Sheet-metal skirts close the lower end faces of a wheeled cleaning robot, and this crosspiece, used at two heights at front and rear, carries them on the chassis. From its middle, the ends of two 4 mm steel chassis plates meet it with their outer faces 135 mm to each side and 6 mm behind the skirts' inner face, M4 skirt screws enter level at 100 and 204 mm to each side, and the side skirts' inner walls stand at 231 mm. At the lower height a floor sensor sits on its back at 172 mm to each side, turned 45°, with two M3 threads 25 mm apart, the outer one the higher; expect splashes and a 100 N knock at an outer screw, and plan for 400 a year.

The space between chassis and skirt is 6 mm, which is a stock flat bar: 30 × 6 mm S235, sawn to 424 mm and welded to the chassis plates. Its ends then stop 19 mm short of the side skirts. Bare S235 would rust in the splashes, so the bar is painted with the chassis after welding, with its M4 threads plugged.

The four M4 holes are tapped straight through. Six millimetres gives more than eight turns of thread, so no nuts are needed where no hand can reach.

The sensor screws come from the front, where the skirt lies flat, so their heads are countersunk. On the 45° line the holes lie 8.8 mm above and below the middle, and the 30 mm height leaves 2.7 mm of steel outside each countersink.

A 100 N knock at the outer screw acts 69 mm beyond the chassis plate: 6.9 N·m on 180 mm³, or 38 N/mm². All four bars get the sensor holes, so there is only one part to stock.

The part in build123d (millimetres):

```python
"""Skirt stay, centred on the origin: x runs across the robot, y points up and z out toward the skirt."""

from collections import namedtuple
from math import cos, radians, sin, tan
from build123d import *

STAY = (424, 30, 6)
STAY_SCREW_Y = 100
RETURN_SCREW_Y = 204
DROP_Y = 172
DROP_PITCH = 25
DROP_TILT = 45
X = Vector(1, 0, 0)
Z = Vector(0, 0, 1)
PITCH = {3: 0.5, 4: 0.7, 6: 1, 8: 1.25, 12: 1}
SINK = {3: 6.9}
Drilled = namedtuple("Drilled", "at along d depth tap tap_depth sink ream", defaults=(0, 0, 0, 0))


def outline(corners):
    """A face through corners (x, y) or (x, y, radius)."""
    points, legs = [Vector(*c[:2]) for c in corners], []
    for k, (corner, p) in enumerate(zip(corners, points)):
        if len(corner) > 2 and corner[2]:
            a, b = (points[k - 1] - p).normalized(), (points[(k + 1) % len(points)] - p).normalized()
            half = radians(a.get_angle(b)) / 2
            legs.append([p + a * (corner[2] / tan(half)), p + (a + b).normalized() * (corner[2] / sin(half) - corner[2]), p + b * (corner[2] / tan(half))])
        else:
            legs.append([p])
    edges = []
    for leg, after in zip(legs, legs[1:] + legs[:1]):
        if len(leg) == 3:
            edges.append(Edge.make_three_point_arc(*leg))
        if (after[0] - leg[-1]).length > 1e-6:
            edges.append(Edge.make_line(leg[-1], after[0]))
    return Face(Wire(edges))


def polar(r, angle, z=0):
    return Vector(r * cos(radians(angle)), r * sin(radians(angle)), z)


def tapped_through(at, along, size, wall):
    return Drilled(Vector(at), Vector(along), size - PITCH[size], wall + 3.5 * PITCH[size], size, wall + 2 * PITCH[size])


def clear(at, along, d, wall, sink=0):
    return Drilled(Vector(at), Vector(along), d, wall + 1, sink=sink)


def drill(holes):
    """Cuts the holes, with their threads and countersinks, out of the part being built."""
    tools = []
    for h in holes:
        r = (h.ream or h.d) / 2
        mouth = [(h.tap / 2, -0.2), (h.tap / 2, h.tap_depth), (r, h.tap_depth)] if h.tap else [(h.sink / 2, -0.2), (h.sink / 2, 0), (r, h.sink / 2 - r)] if h.sink else [(r, -0.2)]
        section = Plane(h.at, z_dir=h.along) * (Plane.XZ * outline([(0, -0.2), *mouth, (r, h.depth), (0, h.depth + 0.6 * r)]))
        tools.append(Solid.revolve(section, 360, Axis(h.at, h.along)))
    add(tools, mode=Mode.SUBTRACT)


CORNERS = [(sx, sy) for sx in (-1, 1) for sy in (-1, 1)]
DROP_SCREWS = [polar(j * DROP_PITCH / 2, k * DROP_TILT, STAY[2] / 2) + X * (k * DROP_Y) for k, j in CORNERS]
STAY_HOLES = [*(tapped_through((k * y, 0, STAY[2] / 2), -Z, 4, STAY[2]) for y in (STAY_SCREW_Y, RETURN_SCREW_Y) for k in (-1, 1)), *(clear(p, -Z, 3.4, STAY[2], SINK[3]) for p in DROP_SCREWS)]
size = STAY
holes = STAY_HOLES

with BuildPart() as bar:
    Box(*size)
    drill(holes)

result = bar.part
```
